A hobby-size servo swings a robot's arms through this gear. The tooth force must not hang on the servo's output alone.

Distances are outward from the servo's collar face, in mm.
- Output: 5.9 across, 3.8 long, with an M3 thread in its end. Its first 0.5 is plain; from that shoulder a 25-tooth spline runs to the end. An M3 screw and a washer 7 across hold the gear.
- Mating pinion: 24 teeth, module 1, 20°, axis 20.5 away, face from 2.4 to 7.4.
- Side plate: a plain 10 mm bore on the same axis, 8.5 to 11.1, free for a support.
- A cover passes at 11.8.
- Stall torque is 3.1 N m. The gear turns less than one revolution, back and forth.
- Two a robot, 20 a year.

A 20.5 mm centre distance leaves 17 teeth of module 1. At stall the tooth force is 3.1 N m / 8.5 mm = 365 N, about 240 MPa at the root over the 5 mm of shared face. That rules out plastic; aluminium 7075-T6 yields at about 500 MPa.

The gear stands on the output's shoulder, 0.5 mm from the collar, so it doesn't rub. Its teeth are 6.9 mm long and cover the pinion's whole face. Beyond them a 9.9 mm hub runs in the side plate's bore, so that the servo and the plate hold the gear from both sides of the mesh.

The hub is thinner than the 14.5 mm tooth root, so the hob can run out over it.

The spline grips for 3.3 mm, up to the end of the output. From there the bore opens to 7.5 mm, which gives the washer a seat and sinks the screw inside the hub.

The part in build123d (millimetres):

```python
"""Servo gear. Its hub runs in the side plate, which shares the tooth force with the servo.

z = 0 is the gear's inner end, 0.5 mm out from the servo's collar face; z runs outward.
"""

import math
from build123d import *

GAP = 0.3  # between printed pieces
ARM_MODULE = 1
SERVO_TEETH = 17
ARM_FACE = 5
BACKLASH = 0.12
PRESSURE_ANGLE = 20
SLEEVE_GEAR_X = 30
SPLINE_D, SPLINE_TEETH, SPLINE_ROOT_D, SPLINE_SEAT_D = 5.9, 25, 5.4, 7.5  # 25-tooth servo spline
SERVO_HUB_D, SERVO_HUB_PLAY = 10, 0.1
HULL_HALF = 39
SERVO_EAR_T = 2.5
SERVO_UP = 10
SERVO_COLLAR = 1.6
SERVO_SPLINE_L = 3.8
FRAME_X = 18.5
SERVO_X = FRAME_X - SERVO_EAR_T
SERVO_TOP = SERVO_X + SERVO_UP + SERVO_COLLAR + SERVO_SPLINE_L
UP = (Align.CENTER, Align.CENTER, Align.MIN)
DOWN = (Align.CENTER, Align.CENTER, Align.MAX)


def polar(r, angle):
    return r * math.cos(math.radians(angle)), r * math.sin(math.radians(angle))


def outline(points, plane=Plane.XY):
    with BuildSketch(plane) as sketch:
        with BuildLine():
            Polyline(*points, close=True)
        make_face()
    return sketch.sketch


def gear_outline(module, teeth):
    """Involute spur teeth, the first one on +x."""
    pitch, alpha = module * teeth / 2, math.radians(PRESSURE_ANGLE)
    base, tip, root = pitch * math.cos(alpha), pitch + module, pitch - 1.25 * module
    involute = lambda a: math.tan(a) - a
    half = lambda r: math.degrees((math.pi * module / 2 - BACKLASH) / (2 * pitch) + involute(alpha) - involute(math.acos(base / r)))
    step, mid = 360 / teeth, (base + tip) / 2
    with BuildSketch() as sketch:
        with BuildLine():
            for a in (k * step for k in range(teeth)):
                for way in (-1, 1):
                    Line(polar(root, a + way * half(base)), polar(base, a + way * half(base)))
                    ThreePointArc(*(polar(r, a + way * half(r)) for r in (base, mid, tip)))
                ThreePointArc(polar(tip, a - half(tip)), polar(tip, a), polar(tip, a + half(tip)))
                ThreePointArc(polar(root, a + half(base)), polar(root, a + step / 2), polar(root, a + step - half(base)))
        make_face()
    return sketch.sketch


def spline_corners(play):
    """The 25-tooth servo spline, a groove on +x; play opens it all round."""
    step, top, root = 360 / SPLINE_TEETH, SPLINE_D / 2 + play, SPLINE_ROOT_D / 2 + play
    return [polar(r, (k + f) * step) for k in range(SPLINE_TEETH) for r, f in ((root, 0), (top, 0.4), (top, 0.6))]


SERVO_GEAR_X = SERVO_TOP - SERVO_SPLINE_L + 0.5
SERVO_GEAR_FACE, SERVO_GEAR_L = SLEEVE_GEAR_X + ARM_FACE - SERVO_GEAR_X, HULL_HALF - GAP - SERVO_GEAR_X
SPLINE_GRIP = SERVO_TOP - SERVO_GEAR_X
SPLINE_PLAY = 0.02

with BuildPart() as gear:
    Cylinder((SERVO_HUB_D - SERVO_HUB_PLAY) / 2, SERVO_GEAR_L, align=UP)
    chamfer(gear.edges().filter_by(GeomType.CIRCLE).sort_by(Axis.Z)[-1], 0.3)
    extrude(gear_outline(ARM_MODULE, SERVO_TEETH), SERVO_GEAR_FACE)
    extrude(outline(spline_corners(SPLINE_PLAY)), SERVO_GEAR_L, mode=Mode.SUBTRACT)
    with Locations((0, 0, SERVO_GEAR_L)):
        Cylinder(SPLINE_SEAT_D / 2, SERVO_GEAR_L - SPLINE_GRIP, align=DOWN, mode=Mode.SUBTRACT)

result = gear.part
```
